Please design the fixed body over which a flange spreader's two jaws are pulled back 42 mm. Positions run back from the closed jaws' tips.

- Jaws: sliding faces 64 mm wide, at 17.5° to the axis, meeting at 11.5 mm. Each has five grooves, 7.8 wide, 2.25 deep, 12.9 pitch, open in front and ending 65 mm up the slope.
- Cross pin through both jaws: 28 mm high, from 113 to 143 mm. The 46 mm round rod eye that pulls it begins at 97 mm. An M5 set screw in the eye's underside, at 125 mm, locks the pin; it is put in and tightened through your body with the jaws closed.
- A T-shoe under each jaw, neck 29.6 and foot 41 mm wide, foot 3.6 to 7.3 mm below the face, draws it shut. Its centre starts 98 mm up the slope.
- Barrel: 69.8 mm diameter, front face at 196 mm takes the thrust. Its groove, 66 mm in diameter and 8.3 mm wide, is centred at 204 mm. A ring on it rests on your rear face, at 251 mm.

Pull is 126 kN at a friction of 0.1. The front passes an 80 mm space. Outdoors, greased by hand; 600 a year.

Half the pull on each slope gives 63/(sin 17.5° + 0.1 cos 17.5°) = 159 kN square to the face, sliding. That calls for hardened 42CrMo4 with ground slopes. At 600 a year I forge it, with 4° of draft and 1.5 mm of stock on the slopes.

Five rails, 7.5 mm wide and 2.25 mm high, guide each jaw with 0.3 mm of play. They run out ahead of the slopes as teeth, to 5 mm from the datum, so the jaws' thin tips are carried from the start. The lanes beside them are 0.3 mm lower, so there the rails bear alone.

The body is 72 mm wide. A 30 mm slot in each slope passes the pin, and widens below a 3.5 mm lip to 42 mm for the shoe. A 47 mm bore takes the rod's eye. The neck reaches 55 mm over the barrel, where an M8 set screw enters the groove and locks the head at any angle. A 6 mm hole from above feeds a grease groove in each slope. A 7 mm hole from below, at 125 mm, lets in the pin's set screw and its key.

The model, in CadQuery:

```python
"""Wedge."""

from math import cos, radians, sin, tan
import cadquery as cq

ANGLE, APEX = 17.5, 11.5  # each slope, and where the two would meet
SIN, COS, TAN = (f(radians(ANGLE)) for f in (sin, cos, tan))
SLOPE = cq.Plane((APEX, 0, 0), (COS, SIN, 0), (-SIN, COS, 0))  # u along the slope, v down, n out of the wedge
HALF_TURN = (0, 0, 0), (1, 0, 0), 180  # from one side of the head to the other
WEDGE_H, WEDGE_END, TIP_U = 72, 187, 2.5
FORGE_DRAFT, FORGE_STOCK, FORGE_R = 4, 1.5, 2
HUMP_H, HUMP_X, HUMP_MARGIN, HUMP_LEAN, HUMP_BACK = 10, 115, 11, 57, 30
AXIS_Z = WEDGE_H / 2 + HUMP_H
NECK_D, NECK_END = 76, 251
SPINE = [(16, 172, 68, 245, 58), (45, 176, 51, 236, 28)]  # height, then x and width of its front and rear
CHANNEL = [(40, 188, 32, 250, 9), (47, 184, 39, 250, 15)]
STRIPE_W, STRIPE_DEPTH, STRIPE_X = 4, 0.5, (26, 112)
OIL_X, OIL_D = 85, 6
GREASE_U, GREASE_W, GREASE_DEPTH = (52, (OIL_X - APEX) * COS), 6, 0.8  # a cross hole, wide enough to deburr through, and a groove lead grease from the oil hole down each slope
GREASE_WAYS = [dict(at=(OIL_X - GREASE_U[1] * TAN * SIN, k * GREASE_U[1] * SIN, 0), along=(SIN, -k * COS, 0), d=GREASE_W - 1, depth=GREASE_U[1] * TAN) for k in (-1, 1)]
EYE_BORE_D, EYE_BORE_X = 47, 95
SLOT_W, SLOT_R, SLOT_U, SLOT_DEPTH, RUNOUT_DEPTH = 30, 6.5, (82, 178), 39, 16  # way of the pull pin
GUIDE_U, GUIDE_W, GUIDE_LIP, GUIDE_H, GUIDE_R = 78, 42, 3.5, 4, 14  # T-slot for the guide shoe
FINGER_PITCH = 12.9
FINGER_COUNT = 5
RAIL_H, RAIL_W, RAIL_EDGE, RAIL_BLUNT = 2.25, 7.5, 0.5, 1
RAILS = [(k - FINGER_COUNT // 2) * FINGER_PITCH for k in range(FINGER_COUNT)]
RAIL_APEX, RAIL_U = APEX - RAIL_H / SIN, (RAIL_BLUNT - RAIL_H / TAN, 50)
LANE_W, LANE_R, LANE_DEPTH, LANE_U = FINGER_PITCH - RAIL_W, 2.1, 0.3, RAIL_U[1] + 3  # beside the rails the slope is relieved, so that they bear alone
LANES = [*((v + FINGER_PITCH / 2, LANE_W) for v in RAILS[:-1]), *((k * (RAILS[-1] + RAIL_W / 2 + LANE_W), 2 * LANE_W) for k in (-1, 1))]  # middle and width
PIN_X = 125
BARREL_X = 196
BARREL_D = 70
KEEPER_X = BARREL_X + 8
KEEPER_D = 8
KEEPER_HOLE = dict(at=(KEEPER_X, 0, -CHANNEL[0][0]), along=(0, 0, 1), d=KEEPER_D, depth=8.5)
WEDGE_HOLES = [dict(at=(OIL_X, 0, WEDGE_H / 2), along=(0, 0, -1), d=OIL_D, depth=(WEDGE_H + GREASE_W) / 2), *GREASE_WAYS, KEEPER_HOLE]
KEY_HOLE_D = 7
POINT = 1 / tan(radians(59))  # height of a drill's point for each millimetre of radius


def slope(x):
    """Half the wedge's thickness at x."""
    return (x - APEX) * TAN


def beyond(plane):
    """A block that covers all on the outer side of the plane."""
    return cq.Workplane(plane).rect(3 * NECK_END, 3 * NECK_END).extrude(NECK_END)


def trapezoid(x0, w0, x1, w1, radius):
    """A rounded outline, w0 wide at x0 and w1 wide at x1."""
    points = [(x0, -w0 / 2), (x1, -w1 / 2), (x1, w1 / 2), (x0, w0 / 2)]
    return cq.Sketch().polygon([*points, points[0]]).vertices().fillet(radius)


def ridge(rows):
    """A solid between the outlines at two heights."""
    levels = [trapezoid(*row, FORGE_R * 1.5).moved(cq.Location(cq.Vector(0, 0, z))) for z, *row in rows]
    return cq.Workplane("XY").placeSketch(*levels).loft(ruled=True)


def drill(at, along, d, depth):
    """A drilled hole with its point."""
    at, along = cq.Vector(*at), cq.Vector(*along)
    point = cq.Solid.makeCone(d / 2, 0, d / 2 * POINT, at + along * depth, along)
    return cq.Solid.makeCylinder(d / 2, depth, at, along).fuse(point)


def pocket(plane, x0, x1, y, width, radius, depth, top=0):
    """A milled pocket from x0 to x1, sunk into the plane."""
    outline = cq.Workplane(plane).workplane(offset=-depth).center((x0 + x1) / 2, y)
    if radius == width / 2:
        return outline.slot2D(x1 - x0, width).extrude(depth + top)
    block = outline.rect(x1 - x0, width).extrude(depth + top)
    if radius:
        block = block.edges(cq.selectors.ParallelDirSelector(plane.zDir)).fillet(radius)
    return block


def wedge_forging():
    """The wedge as it leaves the dies: humps and neck finished, stock on the slopes and the tip."""
    lean = WEDGE_H / 2 * tan(radians(FORGE_DRAFT))
    tip, end, spare = RAIL_APEX + RAIL_BLUNT - FORGE_STOCK - lean, WEDGE_END + lean, (FORGE_STOCK + lean) / COS
    front, back = (HUMP_X, slope(HUMP_X) - HUMP_MARGIN), (NECK_END, slope(NECK_END) - HUMP_MARGIN)
    hump = (
        cq.Workplane("XY", origin=(0, 0, WEDGE_H / 2))
        .polyline([(front[0], -front[1]), (back[0], -back[1]), back, front])
        .close()
        .extrude(HUMP_H, taper=HUMP_LEAN)
        .cut(beyond(cq.Plane((WEDGE_END, 0, WEDGE_H / 2), (0, 1, 0), (1, 0, tan(radians(HUMP_BACK))))))
    )
    plan = trapezoid(tip, 2 * spare, end, 2 * (slope(end) + spare), lean + FORGE_R + 0.3)
    humped = (
        hump.union(cq.Workplane("XY").placeSketch(plan).extrude(WEDGE_H / 2, taper=FORGE_DRAFT))
        .edges()
        .filter(lambda e: e.BoundingBox().zmin > 1)
        .fillet(FORGE_R)
    )
    channel = ridge(CHANNEL).faces("<Z").edges().fillet(FORGE_R)
    neck = cq.Workplane("YZ", origin=(SPINE[0][1], 0, 0)).circle(NECK_D / 2).extrude(NECK_END - SPINE[0][1])
    return ridge(SPINE).cut(channel).union(humped).mirror("XY", union=True).union(neck)


def wedge_rails():
    """The rails of both slopes, which meet in the teeth."""
    rail = (
        cq.Workplane("XY", origin=(RAIL_U[0], 0, RAIL_H - RAIL_U[1]))
        .box(RAIL_U[1] - RAIL_U[0], RAIL_W, RAIL_U[1], centered=(False, True, False))
        .edges("|X and >Z")
        .chamfer(RAIL_EDGE)
    )
    rail = cq.Workplane(obj=rail.val().moved(cq.Location(SLOPE)))
    tooth = rail.intersect(rail.rotate(*HALF_TURN)).val()
    return cq.Workplane("XY").pushPoints([(0, 0, v) for v in RAILS]).eachpoint(lambda loc: tooth.moved(loc))


wedge = (
    wedge_forging()
    .cut(cq.Workplane("YZ", origin=(EYE_BORE_X, 0, 0)).circle(EYE_BORE_D / 2).extrude(NECK_END - EYE_BORE_X))
    .cut(cq.Workplane("YZ", origin=(BARREL_X, 0, 0)).circle(BARREL_D / 2).extrude(NECK_END - BARREL_X))
)

top_face = cq.Plane((0, 0, WEDGE_H / 2), (1, 0, 0), (0, 0, 1))
cuts = [beyond(SLOPE)]
for v, width in LANES:
    cuts.append(pocket(SLOPE, -20, LANE_U, v, width, LANE_R, LANE_DEPTH))
    cuts.append(pocket(SLOPE, -20, TIP_U, v, width, LANE_R, TIP_U))
cuts += [
    pocket(SLOPE, GREASE_U[0], GREASE_U[1] + GREASE_W / 2, 0, GREASE_W, GREASE_W / 2, GREASE_DEPTH),
    pocket(SLOPE, *SLOT_U, 0, SLOT_W, SLOT_R, SLOT_DEPTH),
    pocket(SLOPE, SLOT_U[1] - SLOT_W, NECK_END, 0, SLOT_W, 0, RUNOUT_DEPTH),
    pocket(SLOPE, GUIDE_U, NECK_END, 0, GUIDE_W, GUIDE_R, GUIDE_LIP + GUIDE_H, top=-GUIDE_LIP),
    pocket(top_face, *STRIPE_X, 0, STRIPE_W, STRIPE_W / 2, STRIPE_DEPTH, top=1),
]
for tool in cuts:
    wedge = wedge.cut(tool).cut(tool.rotate(*HALF_TURN))

wedge = wedge.union(wedge_rails())
for hole in WEDGE_HOLES:
    wedge = wedge.cut(drill(**hole))
wedge = wedge.cut(cq.Workplane("XY", origin=(PIN_X, 0, 0)).circle(KEY_HOLE_D / 2).extrude(-AXIS_Z))

result = wedge
```
